Live terminal screws under a plastic head, 56 x 31 mm, must be hidden in service and exposed by a quarter turn of this part, by finger, with up to 15 N at its end. Heights count from the head's top, distances from the turning axis at its centre. The screw openings reach from 14.8 to 23.3 mm sideways and 10 mm to front and back. A pivot rises to 0.2 above the top and ends in two 2.5 mm pegs, 4 mm either side of the axis. The head offers stop faces at 14 mm when closed and 15.5 when open, end grooves 3.4 to 5 below the top that reach in to 27, and seal-wire holes of 1.8 mm at 26 sideways, 2 below. A label 46 x 26 x 0.2 goes on top; 6,000 are needed a year.

Fingers and screwdrivers will knock this part, and its skirts are thin, so it is moulded in tough PC V0. At 59 x 31 x 6.5 mm it overlaps the screw openings on every side when closed. A waist 1.2 mm deep in each long side keeps it clear of them when open. The top is 1.6 mm thick and the end skirts 1.1.

Held only at its centre, a long cover could be pried up at the ends. A lip 1 mm thick inside each end skirt therefore runs into the head's groove and catches about 0.6 mm under it, with a bevelled lead-in on the side that enters.

Short side skirts at two opposite corners lie on the head's faces when closed, and their ends meet them after 90 degrees, so they are both stops. They also carry the seal holes. The pegs pass through countersunk holes and are heat staked flush in the label recess, so the label hides the joint. Two sunk arrows show the way to turn.

CAD program (build123d, mm):

```python
"""Cover, drawn closed. It turns about the z axis; the head's top, from which the brief counts heights, lies at z = 151.2."""

from math import radians, tan
from build123d import *

DRAFT = 0.5
PLAY = 0.2
HEAD_D = 31
PANEL_DEEP = 1.5
FACE_Y = HEAD_D / 2 - PANEL_DEEP
SEAL_D, SEAL_X, SEAL_Z = 1.8, 26, 149.2
COVER_L, COVER_TOP, COVER_H, COVER_T, COVER_R = 59, 153, 6.5, 1.6, 0.8
SKIRT_Z, SKIRT_T = COVER_TOP - COVER_H, 1.1
LIP_X, LIP_L, LIP_T, LIP_LEAD = 27.3, 12, 1, 2  # lips that hold the closed cover's ends down in grooves of the head
WAIST_L, WAIST_DEEP = 27, 1.2
ARROW_X, ARROW_Y, ARROW_BOW, ARROW_W, ARROW_HEAD = 25.3, 7, 1.4, 0.6, 1.3
LABEL_L, LABEL_W, LABEL_T, LABEL_R = 46, 26, 0.2, 1.5
LABEL_Z = COVER_TOP - LABEL_T
PEG_D, PEG_Y, STAKE_D = 2.5, 4, 4.4
SEAM = Plane.XZ
FOOTED = (Align.CENTER, Align.MIN)
HALF_TURN = PolarLocations(0, 2)

lean = (COVER_H - COVER_T) * tan(radians(DRAFT))
with BuildPart() as cover:
    with BuildSketch(Plane.XY.offset(SKIRT_Z)):
        RectangleRounded(COVER_L, HEAD_D, 1.5 * COVER_R)
    extrude(amount=COVER_H, taper=DRAFT)
    fillet(cover.faces().sort_by(Axis.Z)[-1].edges(), COVER_R)
    # hollow between the end skirts; the side skirts stop it on the head, closed and open
    with BuildSketch(Plane.XY.offset(SKIRT_Z)):
        Rectangle(COVER_L - 2 * SKIRT_T, 2 * HEAD_D)
        with HALF_TURN, Locations((-HEAD_D / 2 - lean, -FACE_Y - lean)):
            Rectangle(COVER_L, HEAD_D, align=Align.MAX, mode=Mode.SUBTRACT)
    extrude(amount=COVER_H - COVER_T, taper=DRAFT, mode=Mode.SUBTRACT)
    with BuildSketch(Plane.XY.offset(SKIRT_Z)), HALF_TURN, Locations((0, -HEAD_D / 2)):
        Trapezoid(WAIST_L + 2 * WAIST_DEEP, WAIST_DEEP, 45, align=FOOTED)
    extrude(amount=COVER_H, mode=Mode.SUBTRACT)
    for turn in (0, 180):  # a lip at each end, with a lead-in on the side that enters the groove
        with BuildSketch(Plane.YZ.rotated((0, 0, turn)).offset(LIP_X)), Locations((0, SKIRT_Z)):
            lip = Rectangle(LIP_L, LIP_T, align=FOOTED)
            chamfer(lip.vertices().group_by(Axis.Y)[-1].sort_by(Axis.X)[0], LIP_LEAD, LIP_T / 2,
                    reference=lip.edges().sort_by(Axis.Y)[-1])
        extrude(amount=COVER_L / 2 - LIP_X - SKIRT_T / 2)
    with BuildSketch(SEAM), Locations((-SEAL_X, SEAL_Z), (SEAL_X, SEAL_Z)):
        Circle(SEAL_D / 2)
    extrude(amount=HEAD_D, both=True, mode=Mode.SUBTRACT)

    # label recess and the two arrows
    with BuildSketch(Plane.XY.offset(COVER_TOP)):
        RectangleRounded(LABEL_L + PLAY, LABEL_W + PLAY, LABEL_R)
        with HALF_TURN:
            SlotArc(Edge.make_three_point_arc((ARROW_X, -ARROW_Y), (ARROW_X + ARROW_BOW, 0), (ARROW_X, ARROW_Y)), ARROW_W)
            with Locations((ARROW_X + ARROW_W / 2, ARROW_Y - ARROW_W)):
                RegularPolygon(ARROW_HEAD, 3, rotation=110)
    extrude(amount=-LABEL_T, mode=Mode.SUBTRACT)
    with Locations((0, -PEG_Y, LABEL_Z), (0, PEG_Y, LABEL_Z)):
        CounterSinkHole((PEG_D + PLAY / 2) / 2, STAKE_D / 2, COVER_T, 90)

result = cover.part
```
